We need 8,000 guide rods a year, two for each air slide. A rod is fixed to a moving steel yoke and slides in two PTFE-lined bushes of 20 mm bore, set end to end.

Take the yoke's inner face as datum. The yoke has a 20 H7 seat, 2 mm deep, and an M8 screw comes through it and reaches 12.5 mm into the rod. Retracted, the bushes lie 6.5 to 56.5 mm behind the datum; after the full travel of 50.5 mm they lie 57 to 107 mm behind it. The rod must fill both bushes throughout. Retracted, it may reach 130 mm behind the datum.

Each rod carries 75 N sideways, acting 64 mm ahead of the datum. A rubber wiper rubs on it, the air is dusty and damp, and it makes a double stroke every five seconds.

At full travel the far bush ends 107 mm behind the yoke. A length of 116.5 mm, 2 mm of it in the seat, reaches 114.5 mm. The last 1 mm is chamfer, so the bush stays filled with 6.5 mm to spare.

Bending is greatest at the front bush: 75 N × (64 + 57) mm = 9.1 N m, or 12 MPa in a 20 mm rod. Wear decides the material instead. Hardened shafting is sawn, turned at the ends, ground to 19.91 mm, hard chromed against rust and polished to 20 e7, which gives running play in the bushes.

The yoke end has only a 0.3 mm chamfer, to keep its locating length in the shallow seat. The tail has 1 mm, to enter the bushes. The M8 thread runs 18 mm deep, past the screw's tip. There are no flats or cross holes to cut the wiper, so a plastic-lined collet must hold the rod while its screw is tightened.

CAD program (CadQuery, mm):

```python
"""Guide rod. z = 0 is its yoke end, 2 mm ahead of the yoke's inner face; the rod runs toward -z."""

import math
import cadquery as cq

EDGE = 0.3  # broken edges and lead-ins
DRILL_POINT = 140
M8 = (8, 1.25, 6.8)
MOUTH = 0.5  # chamfer at the mouth of a tapped hole
GUIDE_D = 20
GUIDE_L, GUIDE_CHAMFER = 116.5, 1
GUIDE_FIT = 0.09  # e7 once the chrome is on and polished
GUIDE_THREAD, GUIDE_DRILLED = 18, 22  # the tap runs four pitches past the screw's tip


def point_of(d):
    """Length of a drill's point."""
    return d / 2 / math.tan(math.radians(DRILL_POINT / 2))


def cutter(*points):
    """A round hole into -z, from (diameter, depth) points."""
    outline = [(0, 0), *[(d / 2, -depth) for d, depth in points]]
    return cq.Workplane("XZ").polyline(outline).close().revolve(360, (0, 0, 0), (0, 1, 0))


def tapped(thread, depth, drilled):
    d, _, core = thread
    return cutter((d + 2 * MOUTH, 0), (d, MOUTH), (d, depth), (core, depth), (core, drilled), (0, drilled + point_of(core)))


rod = (
    cq.Workplane("XY")
    .circle((GUIDE_D - GUIDE_FIT) / 2)
    .extrude(-GUIDE_L)
    .faces("<Z")
    .edges()
    .chamfer(GUIDE_CHAMFER)
    .faces(">Z")
    .edges()
    .chamfer(EDGE)
    .cut(tapped(M8, GUIDE_THREAD, GUIDE_DRILLED))
)

result = rod
```
